In the wheel suspension of an indoor robot, a coil spring of 24 mm outside and 20.4 mm inside diameter stands round a 12 mm ground guide, and needs a seat at each end that centres it; the same seat must serve both ends. The spring is 36.5 mm long as fitted and presses with 47 N; the lower seat rests on a flat bush flange that slides up and down with the wheel, the upper one under an M10 nut, 16 mm across flats, where the guide steps down to its thread 6 mm below the spring's upper end. After 15 mm of upward travel the seats themselves must stop the wheel, with up to 300 N on each pair, and 16,000 seats are needed a year.

The seat has to centre a spring, slide on a guide and act as a stop, so I turn it from acetal, which runs dry on ground steel.

- A 25 mm flange, 4 mm thick, carries the spring's end.
- Above it, a 19.8 mm shoulder centres the coil with 0.3 mm play a side, then tapers so that the coil finds its way on.
- A 17 mm spigot continues to 10.75 mm from the flange. Two facing spigots leave 36.5 − 21.5 = 15 mm between them, which is the travel asked. No separate stop is needed.
- The bore is 12.2 mm. At the upper end the spigot reaches past the thread onto the full guide diameter, so that seat is centred too.
- At the stop, 300 N on the spigot's 110 mm² ring gives 2.7 MPa, which is little for acetal.

The part in FreeCAD (millimetres):

```python
"""Spring seat. One at each end of a spring; their spigots meet, and end the wheel's rise.

Drawn as the upper seat: the spigot points down, and the spring's end bears on the flange at z = 0.
"""

import FreeCAD as App
import Part
from FreeCAD import Vector

WHEEL_D = 150
AXLE_FLATS = 12
AXLE_Z = WHEEL_D / 2
CARRIER = (32, 124, 40)
CARRIER_SLOT = 11.5
CARRIER_Z = AXLE_Z + AXLE_FLATS / 2 - CARRIER_SLOT
GUIDE_D = 12
BUSH_FLANGE = (32, 42, 6)
RISE = 15
SEAT_Z = 156
SEAT_T = 4
CARRIER_TOP = CARRIER_Z + CARRIER[2]
BUSH_TOP = CARRIER_TOP + BUSH_FLANGE[2]
SPRING_Z = BUSH_TOP + SEAT_T
SPRING_FITTED = SEAT_Z - SPRING_Z
SEAT_BORE = GUIDE_D + 0.2
SEAT_PROFILE = ((8.5, (RISE - SPRING_FITTED) / 2), (8.5, -5), (9.9, -3.6), (9.9, 0), (12.5, 0), (12.5, SEAT_T))

points = [(SEAT_BORE / 2, SEAT_PROFILE[0][1]), *SEAT_PROFILE, (SEAT_BORE / 2, SEAT_T)]
profile = Part.makePolygon([Vector(x, 0, z) for x, z in points + points[:1]])
seat = Part.Face(profile).revolve(Vector(0, 0, 0), Vector(0, 0, 1), 360)

result = seat
Part.show(result)
```
